A shaft enters a robot's wrist fork from one side. On the other side a cap must support its end and clamp the bearings on it.

Distances run inward from the outer face of the fork's cheek.

- The cheek is 42 mm thick with a 50 mm bore. Six M5 threads lie on a 60 mm circle in its outer face.
- The shaft's end is 39.98 mm in diameter and starts 29 mm in. It has an M12 thread in its centre.
- The last bearing's inner ring has its face 54 mm in, behind a 0.5 mm shim of 40 × 50 mm. A 50 mm lip seal runs just before it.
- An M12 × 50 bolt pulls the shaft's end toward the cap with up to 40 kN. That force must reach the bearing ring, not the cheek.
- The shaft's end carries 3.5 kN sideways.
- Head height outside the cheek: 15 mm at most.
- 200 a year, dusty air.

The clamping force has to pass through the cheek without touching it, so the cap is a long sleeve with a closed outer end. Its 50 mm spigot slides in the cheek's bore, gives the seal its surface, and ends 53.5 mm in, against the shim. The shim is picked at assembly to suit the fork's width. If it is too thin, the head lands on the cheek first and the bolt bends the cheek inward; if it is too thick, the M5 screws bend it outward.

The socket is 40.06 mm and 30 deep. The shaft's end enters it with 0.08 mm of play and stops 5.5 mm before its floor, so the bolt can always pull further. The floor is 19 mm thick under the bolt's head, which is sunk in a 20 mm counterbore.

At the spigot's end, 40 kN on about 550 mm² is 73 MPa.

The head, 72 mm across and 8 thick, takes six sunk M5 screws, which stop the cap from turning. It is turned from 42CrMo4, with spigot and socket cut in one chucking so that they run true to each other. A track that is only turned would wear and leak in dusty air, so where the seal's lip runs the spigot is then induction-hardened to at least 55 HRC and plunge-ground to Ra 0.2 to 0.8 µm, clocked true to the socket.

CAD program (FreeCAD, mm):

```python
"""Wrist cap."""

import math
import FreeCAD as App
import Part
from FreeCAD import Vector

CLEARANCE = {3: 3.4, 4: 4.5, 5: 5.5, 6: 6.6, 8: 9, 10: 11, 12: 13.5, 16: 17.5}
COUNTERBORE = {4: 8, 5: 9.5, 6: 11, 8: 14.5, 10: 17.5, 12: 20}


def polar(radius, angle, centre=(0, 0)):
    return (centre[0] + radius * math.cos(math.radians(angle)), centre[1] + radius * math.sin(math.radians(angle)))


def circle(count, diameter, start=0, centre=(0, 0)):
    return [polar(diameter / 2, start + 360 * k / count, centre) for k in range(count)]


def clear(z, points, m, depth, sunk):
    """Counterbored clearance holes that go up from a face at z."""
    cuts = []
    for x, y in points:
        cuts.append(Part.makeCylinder(CLEARANCE[m] / 2, depth + 1, Vector(x, y, z - 1)))
        cuts.append(Part.makeCylinder(COUNTERBORE[m] / 2, sunk + 1, Vector(x, y, z - 1)))
    return cuts


def turned(profile):
    """A solid of revolution about Z through (diameter, z) corners."""
    points = [Vector(d / 2, 0, z) for d, z in profile]
    face = Part.Face(Part.makePolygon(points + points[:1]))
    return face.revolve(Vector(0, 0, 0), Vector(0, 0, 1), 360)


SHIM = 0.5  # nominal; picked at assembly to make up the fork's width, so that its cheeks are not bent
WRIST_BEARING_BORE, WRIST_BEARING_OD, WRIST_BEARING_WIDTH = 40, 80, 19.75  # 30208
WRIST_SEAL = (50, WRIST_BEARING_OD, 8)
TIP_HALF = 52
TIP_DEPTH = WRIST_SEAL[2] + 1 + WRIST_BEARING_WIDTH
FORK_LAND = 97
WRIST_CAP_D, WRIST_CAP, WRIST_CAP_PCD = 72, 8, 60
SLIP = 0.03
WRIST_SHOULDER = FORK_LAND - TIP_HALF + TIP_DEPTH - WRIST_BEARING_WIDTH
WRIST_CAP_BORE = 30
WRIST_HEAD = [(WRIST_CAP_D - 1, -WRIST_CAP), (WRIST_CAP_D, 0.5 - WRIST_CAP), (WRIST_CAP_D, 0), (WRIST_SEAL[0] - SLIP, 0)]
WRIST_CAP_PROFILE = [*WRIST_HEAD, (WRIST_SEAL[0] - SLIP, WRIST_SHOULDER - SHIM - 1), (WRIST_SEAL[0] - 1, WRIST_SHOULDER - SHIM)]
WRIST_CAP_SOCKET = [(WRIST_BEARING_BORE + 2 * SLIP + d, WRIST_SHOULDER - SHIM - z) for d, z in ((0, WRIST_CAP_BORE), (0, 0.6), (1.2, 0))]
WRIST_CAP_HOLES = clear(-WRIST_CAP, circle(6, WRIST_CAP_PCD), 5, WRIST_CAP + 1, 5.2)
DRAW_BOLT_SEAT = clear(-WRIST_CAP, [(0, 0)], 12, WRIST_SHOULDER, 12.5)


def solid_of(profile):
    return turned([(0, profile[0][1]), *profile, (0, profile[-1][1])])


cap = solid_of(WRIST_CAP_PROFILE)
cap = cap.cut(solid_of(WRIST_CAP_SOCKET))
for tool in [*WRIST_CAP_HOLES, *DRAW_BOLT_SEAT]:
    cap = cap.cut(tool)

result = cap
Part.show(result)
```
